Datum: a floor robot's axis at floor level; x aft, y sideways, z up, in mm.
- Job: cover the deck, frame the lid and carry three touch keys. No fixings may show.
- Rim: sits at z 71.7 in a ring's recess, 1.3 deep, an oval from x -105.1 to 137.1, 274 wide.
- Lid: oval, x -60 to 90, 218 wide, its top a sphere of radius 1,750 with the crown at z 79.5. Fingers lift its rear edge.
- Lid hinges: pins 2 x 16 at x -72, y ±13, z 73.5, in cradles open upward. The arms, 10 wide, must stop at 100 degrees, when their upper faces lie at z 75.5.
- Touch board: 13 x 76, centred at x -84.5, top at z 74.4. Keys at (-81, 0) and (-79, ±29).
- Deck at z 70.8, with sockets 5.2 wide down to z 67, open below through 2.4 holes, at (-65.5, 0), (-65.5, ±26), (-78, ±64), (-38, ±110), (54, ±110), (112, ±45).
- 100,000 a year.

With no visible fixings allowed, everything hangs from the underside. Eleven tapered bosses reach into the deck's sockets and take small tapping screws from below, in 1.8 holes.

The piece is moulded in ABS and painted, with a 2.5 wall that follows the lid's sphere. The opening leaves 1 round the lid. A skirt 1.5 thick runs down to the deck along most of that edge and closes the space behind it.

The keys are recesses 18 across and 0.3 deep, so a finger finds them. Over the touch board the panel is solid, about 2.7 thick at the keys and 0.1 above the board, since an air gap would weaken the touch signal.

Behind the lid a scoop about 4 deep lets a fingertip under its edge.

Small pads end 0.1 above the hinge pins and keep them in their open cradles. Two more, at z 75.5, stop the arms of the open lid.

CAD program (CadQuery, mm):

```python
"""Top panel."""

import math
import cadquery as cq

WALL, THIN = 2.5, 2  # the panel's wall; the scoop's, which thins to 1.3 at its lowest
DRAFT = 0.6
ROUND_DRAFT = 1
PILOT_S = 1.8
BOSS_S = 4.8
GATE_FLAT = 0.35
BOARD_T = 1.6
BODY_R = 150
DECK_TOP = 70.8
RING_OVAL = (141, 141, -109, 230, 97)  # rear tip and radius, front tip and radius, side radius
RING_TOP = 73
PANEL_Z = 71.7
PANEL_INSET = 4.1
CROWN_Z, CROWN_R = 79.5, 1750
LID_OVAL = (91, 146, -61, 146, 60)
SCOOP_X, SCOOP_Z, SCOOP_R, SCOOP_SWEEP = 90.5, 80.5, 7.5, 21
KEYS, KEY_D = [(-79, -29), (-81, 0), (-79, 29)], 18
PANEL_BOSSES, PANEL_BOSS_Z = [(-65.5, 26), (-78, 64), (-38, 110), (54, 110), (112, 45)], 67  # right side
HINGE_X = -72
HINGE_Y = 13
HINGE_Z = 73.5
HINGE_W = 10
HINGE_PIN = 16
HINGE_T = 4
HINGE_STOP = 10.8
HINGE_SEAT = HINGE_Z + HINGE_T / 2
TOUCH_X = -84.5
TOUCH_Z = 72.8
TOUCH_SIZE = (13, 76)


def tan(degrees):
    return math.tan(math.radians(degrees))


def polar(r, degrees, about=(0, 0)):
    return about[0] + r * math.cos(math.radians(degrees)), about[1] + r * math.sin(math.radians(degrees))


def pair(*points):
    """Each point on the left and on the right."""
    return [(x, side * y) for side in (-1, 1) for x, y in points]


def oval(sizes, inset=0, z=0):
    """Four tangent arcs."""
    rear, rear_r, front, front_r, side_r = sizes
    a, b = rear - rear_r, front + front_r
    x = (a + b) / 2 + ((rear_r - side_r) ** 2 - (front_r - side_r) ** 2) / (2 * (b - a))
    y = math.sqrt((rear_r - side_r) ** 2 - (x - a) ** 2)
    first, second = math.degrees(math.atan2(y, x - a)), math.degrees(math.atan2(y, x - b))
    arcs = [((a, 0), rear_r, -first, first), ((x, y), side_r, first, second), ((b, 0), front_r, second, 360 - second), ((x, -y), side_r, -second, -first)]
    outline = cq.Workplane("XY", origin=(0, 0, z)).moveTo(*polar(rear_r - inset, -first, (a, 0)))
    for c, r, t0, t1 in arcs:
        outline = outline.threePointArc(polar(r - inset, (t0 + t1) / 2, c), polar(r - inset, t1, c))
    return outline.close()


def prism(sizes, inset, z0, z1, draft=DRAFT):
    """The oval at z0, carried to z1 and narrowing on the way."""
    far = inset + abs(z1 - z0) * tan(draft)
    return cq.Workplane(obj=cq.Solid.makeLoft([oval(sizes, inset, z0).val(), oval(sizes, far, z1).val()], True))


def blocks(size, points, z0, z1):
    """Upright blocks, centred on the points."""
    return cq.Workplane("XY", origin=(0, 0, z0)).pushPoints(points).rect(*size).extrude(z1 - z0)


def turned(points, *corners):
    """A profile (r, z) revolved about z, at each of the points."""
    solid = cq.Workplane("XZ").polyline(corners).close().revolve(360, (0, 0, 0), (0, 1, 0)).val()
    return cq.Workplane("XY").pushPoints(points).eachpoint(lambda loc: solid.moved(loc))


def bosses(points, d, z0, z1, draft=ROUND_DRAFT):
    """Round bosses, d across at z0."""
    return turned(points, (0, z0), (d / 2, z0), (d / 2 - abs(z1 - z0) * tan(draft), z1), (0, z1))


def pilots(points, d, z0, z1, lead=0.3):
    """Cored holes for tapping screws, with a lead-in at their mouth, z0."""
    return turned(points, (0, z0), (d / 2 + lead, z0), (d / 2, z0 + lead), (d / 2 - (z1 - z0) * tan(DRAFT), z1), (0, z1))


PANEL_SCREWS = [*pair(*PANEL_BOSSES), (PANEL_BOSSES[0][0], 0)]


def dome(drop=0):
    """All that lies under the crown."""
    centre, r = (0, CROWN_Z - CROWN_R), CROWN_R - drop
    arc = [polar(r, 90 - a, centre) for a in (0, 3.5, 7)]
    return (
        cq.Workplane("XZ")
        .moveTo(*arc[0])
        .threePointArc(arc[1], arc[2])
        .lineTo(arc[2][0], 40)
        .lineTo(0, 40)
        .close()
        .revolve(360, (0, 0, 0), (0, 1, 0))
    )


def scoop(grow=0):
    """The finger scoop behind the lid: a spindle that lies across the robot."""
    centre = (0, SCOOP_R - SCOOP_SWEEP)
    arc = [polar(SCOOP_SWEEP + grow, a, centre) for a in (135, 90, 45)]
    return (
        cq.Workplane("YZ", origin=(SCOOP_X, 0, SCOOP_Z))
        .moveTo(*arc[0])
        .threePointArc(arc[1], arc[2])
        .lineTo(arc[2][0], 0)
        .lineTo(arc[0][0], 0)
        .close()
        .revolve(360, (0, 0, 0), (1, 0, 0))
    )


panel = prism(RING_OVAL, PANEL_INSET - 2 * tan(60), RING_TOP - 2, CROWN_Z + 1, 60).intersect(dome())
panel = panel.faces("%SPHERE").edges().filter(lambda e: e.BoundingBox().zmax < CROWN_Z - 1).fillet(20)
panel = panel.intersect(prism(RING_OVAL, PANEL_INSET, PANEL_Z, CROWN_Z + 1, 2))

# a flat for the gate, behind the ring
flat_x = RING_OVAL[2] + PANEL_INSET + GATE_FLAT
panel = panel.cut(
    cq.Workplane("XZ")
    .polyline([(-BODY_R, PANEL_Z), (flat_x, PANEL_Z), (flat_x + (CROWN_Z - PANEL_Z) * tan(2), CROWN_Z), (-BODY_R, CROWN_Z)])
    .close()
    .extrude(20, both=True)
)

# the hollow, less all that hangs in it
touch_top = TOUCH_Z + BOARD_T + 0.1
pin_ends = [(HINGE_X, HINGE_Y + side * (HINGE_PIN / 2 - 1.2)) for side in (-1, 1)]
hollow = (
    prism(RING_OVAL, 7, PANEL_Z, CROWN_Z, 60)
    .intersect(dome(WALL))
    .cut(scoop(THIN))
    .cut(blocks(TOUCH_SIZE, [(TOUCH_X, 0)], touch_top, CROWN_Z).edges("|Z").fillet(2))
    .union(blocks((TOUCH_SIZE[0] + 0.8, TOUCH_SIZE[1] + 0.8), [(TOUCH_X, 0)], PANEL_Z, touch_top).edges("|Z").fillet(2.4))
    .union(blocks((9, HINGE_W + 0.8), pair((HINGE_X + 1.5, HINGE_Y)), PANEL_Z, HINGE_SEAT + 0.5))
    # the open lid's arms bear here
    .cut(blocks((HINGE_STOP - 6, HINGE_W), pair((HINGE_X + (6 + HINGE_STOP) / 2, HINGE_Y)), HINGE_SEAT, CROWN_Z))
    .cut(blocks((5, 2), pair(*pin_ends), HINGE_Z + 1.1, CROWN_Z))
)
panel = panel.cut(hollow)

# skirt round the lid and screw bosses
skirt = (
    prism(LID_OVAL, -1.9, CROWN_Z, DECK_TOP)
    .cut(prism(LID_OVAL, -0.4, DECK_TOP, CROWN_Z))
    .cut(cq.Workplane("XY", origin=(-55, 0, DECK_TOP)).rect(30, 64).extrude(CROWN_Z - DECK_TOP, taper=DRAFT))
    .cut(cq.Workplane("XY", origin=(90, 0, DECK_TOP)).rect(20, 34).extrude(CROWN_Z - DECK_TOP, taper=DRAFT))
    .union(bosses(PANEL_SCREWS, BOSS_S + 0.2, CROWN_Z, PANEL_BOSS_Z))
    .intersect(dome(1))
)
panel = (
    panel.union(skirt)
    .cut(oval(LID_OVAL, z=DECK_TOP).extrude(CROWN_Z + 1 - DECK_TOP))
    .cut(scoop())
    .cut(pilots(PANEL_SCREWS, PILOT_S, PANEL_BOSS_Z, PANEL_BOSS_Z + 5.8))
)

# the three touch keys
keys = cq.Workplane("XY", origin=(0, 0, RING_TOP)).pushPoints(KEYS).circle(KEY_D / 2).extrude(CROWN_Z - RING_TOP)
panel = panel.cut(keys.cut(dome(0.3)))

result = panel
```
